Two soft leads, each 3 mm thick, run up through a fixed steel spindle into a robot's turning head. Design what keeps them off the steel.

The spindle is 111 mm long with a 9 mm bore, eased to 9.6 mm at both mouths. The leads already have their plugs on, the larger 8.5 mm across, and are threaded through the bare spindle first. This part follows from above and must come out again without cutting a lead. Only the top can be reached comfortably while it goes in.

At the upper mouth the leads bend away and are worked by the head, 60° each way, all day. At the lower mouth they hang in a bow. The part must not creep up or drop through. We make one a year.

Since the plugs are through before this part goes in, it can't be a closed tube. It is a tube with a 2 mm slit along its whole length, so the soft leads are pressed in from the side.

Outside it is 8.7 mm, a sliding fit in the 9 mm bore. Inside it is 7 mm, which takes the two leads side by side at 6 mm. A 12 mm flange stops it at the top. Two barbs at the bottom stand 0.7 mm past the 9 mm bore, to snap out under the spindle's end. The lower mouth is eased to 9.6 mm, so they catch 0.4 mm a side, more than the liner's side play of 0.15 mm. Barbs of 0.4 mm would catch only 0.1 mm a side, and wouldn't surely stop the liner from creeping up.

A slot opposite the slit, 2 mm wide and 30 mm long, lets the two halves close. At the barbs, 26.3 mm below the slot's upper end, they close by 1.5 mm: twice 0.7 mm, and a little more for the barbs' corners. At their tips, 3.7 mm further down, they close by 1.5 × (1 + 1.5 × 3.7 / 26.3) = 1.8 mm. With a slot only 16 mm long the tips would have to close by more than 2 mm, and would meet. The 1.8 mm leaves 5.2 mm between the tips while the liner goes in, so the leads must lie there one toward the slit and one toward the slot.

The upper mouth, where the leads are worked, is rounded by 2 mm, and the lower one by 0.6 mm. Nylon powder printing makes slit, barbs and thin wall in one piece, and PA12 bends at the barbs without breaking. Tumbling smooths the grain.

The part in build123d (millimetres):

```python
"""Spindle liner. Slit, so that it goes over the leads once their plugs are through."""

from build123d import *

PAD_H = 3
DOME_H = 168
SOFT_T = 1.5
COLLAR_H = 4
SLEEVE_FLOOR = 3
SPINDLE_BORE = 9
SPINDLE_TAIL = 29.5
LINER_D, LINER_BORE, LINER_FLANGE, LINER_TAIL = 8.7, 7, (12, 2.5), 4  # keeps the leads off the spindle's steel
LINER_SLIT, LINER_SLOT, LINER_BARB, LINER_PLAY = 2, (2, 30), (3, 0.7), 0.3  # the barbs reach past the spindle's eased mouth
BEARING_W = 6
BEARING_PITCH = 25
HUB_LIP = 4
GEAR_W = 7
WHEEL_FOOT = 9
WHEEL_BOSS_H = 7
CROWN_Z = PAD_H + DOME_H
SLEEVE_Z = CROWN_Z + SOFT_T + COLLAR_H
SPINDLE_Z = SLEEVE_Z + SLEEVE_FLOOR
HUB_Z = 200
HUB_SEAT = HUB_LIP + BEARING_PITCH + BEARING_W
WHEEL_Z, WHEEL_H = HUB_Z + HUB_SEAT, WHEEL_FOOT + GEAR_W + WHEEL_BOSS_H
SPINDLE_CLIP = WHEEL_Z + WHEEL_H + 0.05 - SPINDLE_Z
SPINDLE_TOP = SPINDLE_CLIP + 2.95
UP = (Align.CENTER, Align.CENTER, Align.MIN)
OUTWARD = (Align.MIN, Align.CENTER, Align.MIN)


def section(corners, plane=Plane.XZ):
    """Half section through corners (r, z); a third size rounds that corner, a fourth curves the side that leads to it."""
    with BuildSketch(plane) as sketch:
        with BuildLine():
            for a, b in zip(corners[-1:] + corners[:-1], corners):
                RadiusArc(a[:2], b[:2], b[3]) if len(b) > 3 else Line(a[:2], b[:2])
        make_face()
        for r, z, radius, *_ in (c for c in corners if len(c) > 2 and c[2]):
            fillet(sketch.vertices().sort_by_distance((r, z, 0))[0], radius)
    return sketch.sketch


LINER_TOP, LINER_END = SPINDLE_TOP + LINER_FLANGE[1], -SPINDLE_TAIL - LINER_TAIL

bore, outside, flange, catch = LINER_BORE / 2, LINER_D / 2, LINER_FLANGE[0] / 2, -SPINDLE_TAIL - LINER_PLAY
with BuildPart() as liner:
    revolve(section([(bore, LINER_END, 0.6), (outside, LINER_END), (outside, SPINDLE_TOP), (flange, SPINDLE_TOP), (flange, LINER_TOP), (bore, LINER_TOP, 2)]), Axis.Z)
    with BuildSketch(Plane.XY.offset(LINER_END), mode=Mode.PRIVATE) as cheeks:
        Rectangle(LINER_BARB[0], LINER_FLANGE[0])
    bead = revolve(section([(outside - 0.2, LINER_END), (outside, LINER_END), (SPINDLE_BORE / 2 + LINER_BARB[1], catch - 0.8), (SPINDLE_BORE / 2 + LINER_BARB[1], catch), (outside - 0.2, catch)]), Axis.Z, mode=Mode.PRIVATE)
    add((bead & extrude(cheeks.sketch, LINER_TAIL, mode=Mode.PRIVATE)).solids())
    with Locations((0, 0, LINER_END)):
        Box(LINER_FLANGE[0], LINER_SLIT, LINER_TOP - LINER_END, align=OUTWARD, mode=Mode.SUBTRACT)
        Box(LINER_FLANGE[0], *LINER_SLOT, align=UP, mode=Mode.SUBTRACT)

result = liner.part
```
